Background: a pressure cooker shows that it is under pressure by a pin that stands up out of a rubber collar in the lid. This is the pin. Heights are from the lid's top face.

- The collar's bore is 4.4 mm when fitted (5 mm when free). Its top ends in three pips at +3.1 mm, on a 6.2 mm circle. Its flat underside is at −5 mm and reaches 4.6 mm radius.
- Cold, the pin hangs on the pips and lets air past. It must rise below 5 kPa, by 3 to 5 mm, and then seal against the underside.
- It drops by its own weight when the pressure has gone.
- One end must pass through the free collar by hand; afterwards the pin must be captive both ways.
- Steam at 120 °C, 1 bar.
- Made 200,000 times a year.

Rising below 5 kPa calls for a light pin, so it is aluminium 6061, about 0.8 g. Across the 4.4 mm bore, 0.5 kPa already balances that weight. Leakage past the stem will raise the real figure, which is to be tested against the 5 kPa allowed.

The stem is 3.6 mm, leaving 0.4 mm all round for air and for a free fall. Its length is the collar's 8.1 mm plus 4 mm of travel, 12.1 mm.

The head is 7 mm across: wide enough to rest on the pips, and small enough to be pushed through the stretched bore, helped by a 1 mm chamfer. The lower flange is 8 mm, so it covers the bore with a broad ring of contact and stays within the collar's flat underside.

The pin is turned from bar, head outward, and parted off behind the flange in the same chucking. A small dimple marks the head.

The part in CadQuery (millimetres):

```python
"""Indicator pin, head up. The origin is on the axis, under the head: 3.1 mm above the lid's top face when the pin is down."""

import cadquery as cq

LID_T = 3
COLLAR_H = 2
COLLAR_BOSS_H = 0.7
COLLAR_BARB_H = 2
PIP_H = 0.4
INDICATOR_HEAD_D, INDICATOR_HEAD_H, DIMPLE_D = 7, 2.5, 3
STEM_D, INDICATOR_FOOT_D, INDICATOR_FOOT_H, STROKE = 3.6, 8, 1.5, 4
INDICATOR_Z = COLLAR_H + COLLAR_BOSS_H + PIP_H
STEM_L = INDICATOR_Z + LID_T + COLLAR_BARB_H + STROKE
DRILL_POINT = 0.3  # depth of a 118 degree point for each mm of diameter


def turned(*profile):
    """A solid of revolution about z, from (radius, z) corners."""
    return cq.Workplane("XZ").polyline(profile).close().revolve(360, (0, 0, 0), (0, 1, 0))


def indicator_pin_outline():
    head, stem, foot = INDICATOR_HEAD_D / 2, STEM_D / 2, INDICATOR_FOOT_D / 2
    return [(foot, -STEM_L - INDICATOR_FOOT_H), (foot, -STEM_L), (stem, -STEM_L), (stem, 0), (head, 0), (head, INDICATOR_HEAD_H - 1), (head - 1, INDICATOR_HEAD_H)]


result = turned((0, -STEM_L - INDICATOR_FOOT_H), *indicator_pin_outline(), (DIMPLE_D / 2, INDICATOR_HEAD_H), (0, INDICATOR_HEAD_H - DRILL_POINT * DIMPLE_D))
```
